An upright, uncoated aluminium tube of 16 mm diameter steers the nose wheel of a 29 kg drone, turning 30° each way, and needs a lower bearing that runs dry in dust. The tube's axis stands 24 mm behind the flat rear face of a 6 mm plywood frame, which has two 4.4 mm holes, 29 mm apart and centred on the axis, at the bearing's mid-height; a second bearing 102 mm higher takes all the thrust along the tube. A hard landing presses the tube aft against this bearing with about 880 N, and 20 bearings are needed a year.

Acetal slides on hard anodising without grease, so the block is its own bearing and needs no bush. The tube as drawn is bare, though, and grit that beds in the acetal would score it: it must be hard-anodised, to 16 mm finished, before it runs here. Its bore is plugged meanwhile, as a 0.05 mm layer grows inward by half its thickness on each side and would take all 0.05 mm of play from the leg's rod, which slides in it. It is milled to 44 × 38 × 16 mm, then reamed and cross-drilled.

The 16 mm height gives a pressure of 880 / (16 × 16) = 3.4 MPa, which is low for acetal. A 16.2 mm bore leaves 0.2 mm of clearance. Warmth widens the bore, and 40 °C of cooling closes it on the tube by only 16 × 40 × (110 − 23) × 10⁻⁶ = 0.06 mm, so the steering stays free in frost too.

The front face lies flat on the frame. Two 4.3 mm holes run through the full 38 mm, so long bolts bear on the back of the block and hold it in compression, where threads in plastic would have to carry 440 N each. Between bore and bolt holes 4.2 mm of wall remains, and 5.9 mm behind the bore, on the loaded side.

The part in build123d (millimetres):

```python
"""Lower leg block.

The origin lies on the tube's axis, at the block's underside; y runs aft, so the frame's rear face is at y = -24.
FRONT_FRAME_Y and LEG_Y count from the aircraft's nose.
"""

from build123d import *

BULKHEAD = 6
FRONT_FRAME_Y = 505
LEG_Y = 535
TUBE_D = 16
LEG_BLOCK = (44, 38, 16)
LEG_BLOCK_BOLTS = 29
ON_TOP = (Align.CENTER, Align.CENTER, Align.MIN)
CUT = Mode.SUBTRACT


def boss(d, start, end, mode=Mode.ADD):
    """Feature: a cylinder from one point to another."""
    way = Vector(end) - Vector(start)
    with Locations(Location(Plane(start, z_dir=way))):
        Cylinder(d / 2, way.length, align=ON_TOP, mode=mode)


def bore(d, start, end):
    """Feature: a hole from one point to another."""
    boss(d, start, end, CUT)


def panel(us, vs, radius=0, mode=Mode.ADD):
    """Sketch feature: a rectangle between limits."""
    with Locations((sum(us) / 2, sum(vs) / 2)):
        size = abs(us[1] - us[0]), abs(vs[1] - vs[0])
        RectangleRounded(*size, radius, mode=mode) if radius else Rectangle(*size, mode=mode)


LEG_BLOCK_YS = (FRONT_FRAME_Y + BULKHEAD - LEG_Y, FRONT_FRAME_Y + BULKHEAD - LEG_Y + LEG_BLOCK[1])


def leg_block_outline():
    with BuildSketch() as outline:
        panel((-LEG_BLOCK[0] / 2, LEG_BLOCK[0] / 2), LEG_BLOCK_YS, 2)
    return outline.sketch


LOWER_LEG_BORE = TUBE_D + 0.2
d = LOWER_LEG_BORE

with BuildPart() as piece:
    extrude(leg_block_outline(), LEG_BLOCK[2])
    Hole(d / 2)
    for way in (1, -1):
        bore(4.3, *((way * LEG_BLOCK_BOLTS / 2, y, LEG_BLOCK[2] / 2) for y in LEG_BLOCK_YS))

result = piece.part
```
